An arm of a robot joint is driven on one side and merely pivots on the other. Design the bearing piece for the pivot side.

From the face of the fixed pivot boss, which is 8 mm across with an M3 thread in its centre:

- The arm is a plate 2.5 mm thick with a 6.6 mm hole. It must swing freely, yet not slide off.
- An M3 x 8 screw with a 0.5 mm washer, 7 mm across, clamps the piece to the boss. At least 3.5 mm of the screw must enter the thread, and no more than 5 mm.

The arm swings at up to one turn a second and loads the pivot with up to 12 N. Customers fit the piece themselves and won't oil it. 50,000 a year, used indoors.

Acetal runs dry against metal or plastic plates, so no oil is needed. The pressure is low: 12 / (6.3 x 2.5) = 0.8 MPa.

The piece is a flanged sleeve. Its body, 6.3 mm across, leaves 0.3 mm of play in the arm's hole. It is 2.8 mm long, 0.3 mm more than the arm's thickness, so the screw clamps the sleeve on the boss and the arm stays free. A body only 0.1 mm longer than the arm's thickness is too short: the moulded length and the 2.5 mm plate can each be out by about 0.1 mm, and a 2.5 mm body in a 2.6 mm plate lets the screw clamp the arm. At 2.8 mm, 2.7 - 2.6 = 0.1 mm of play is left at worst. The play in the arm's hole can vanish in the same way: with a body 6.5 mm across, and body and hole each out by 0.1 mm, a 6.6 mm body won't enter a 6.5 mm hole. At 6.3 mm across, 6.5 - 6.4 = 0.1 mm of play is left at worst. The flange, 9 x 0.8 mm, overlaps the hole by 1.2 mm all round and keeps the arm on; the washer spreads the screw's load over it.

Sleeve and washer stack to 4.1 mm, which leaves 3.9 mm of screw in the thread. The bore is 3.2 mm, with a lead-in at the flange for the screw.

Injection moulding suits the shape: it parts under the flange, is gated at the flange's rim, and a core pin forms the bore.

The part in FreeCAD (millimetres):

```python
"""Wheel bushing: the flanged sleeve on which the arm swings.

Origin on its axis, under the flange; Z points away from the boss, whose face lies at Z = -2.8.
"""

import FreeCAD as App
import Part
from FreeCAD import Vector

LEAD_IN = 0.3
EDGE = 0.3
WHEEL_FLANGE, WHEEL_BODY, WHEEL_BORE = (9, 0.8), (6.3, 2.8), 3.2  # the body leaves the arm 0.1 of play at worst, along and across


def bore(d, mouth, end, lead_in):
    """Cored hole along Z, down from mouth to end, with a chamfer at the mouth."""
    hole = Part.makeCylinder(d / 2, mouth - end, Vector(0, 0, end))
    depth = 1.5 * lead_in
    radius = d / 2 + lead_in
    chamfer = Part.makeCone(radius - depth, radius, depth, Vector(0, 0, mouth - depth))
    return hole, chamfer


(flange_d, flange_t), (body_d, body_length) = WHEEL_FLANGE, WHEEL_BODY
flange = Part.makeCylinder(flange_d / 2, flange_t)
body = Part.makeCylinder(body_d / 2, body_length, Vector(0, 0, -body_length))
bushing = flange.fuse(body).removeSplitter()
top_edges = [e for e in bushing.Edges if abs(e.CenterOfMass.z - flange_t) < 1e-6]
bushing = bushing.makeFillet(EDGE, top_edges)
for tool in bore(WHEEL_BORE, flange_t, -body_length, LEAD_IN):
    bushing = bushing.cut(tool)

result = bushing.removeSplitter()
Part.show(result)
```
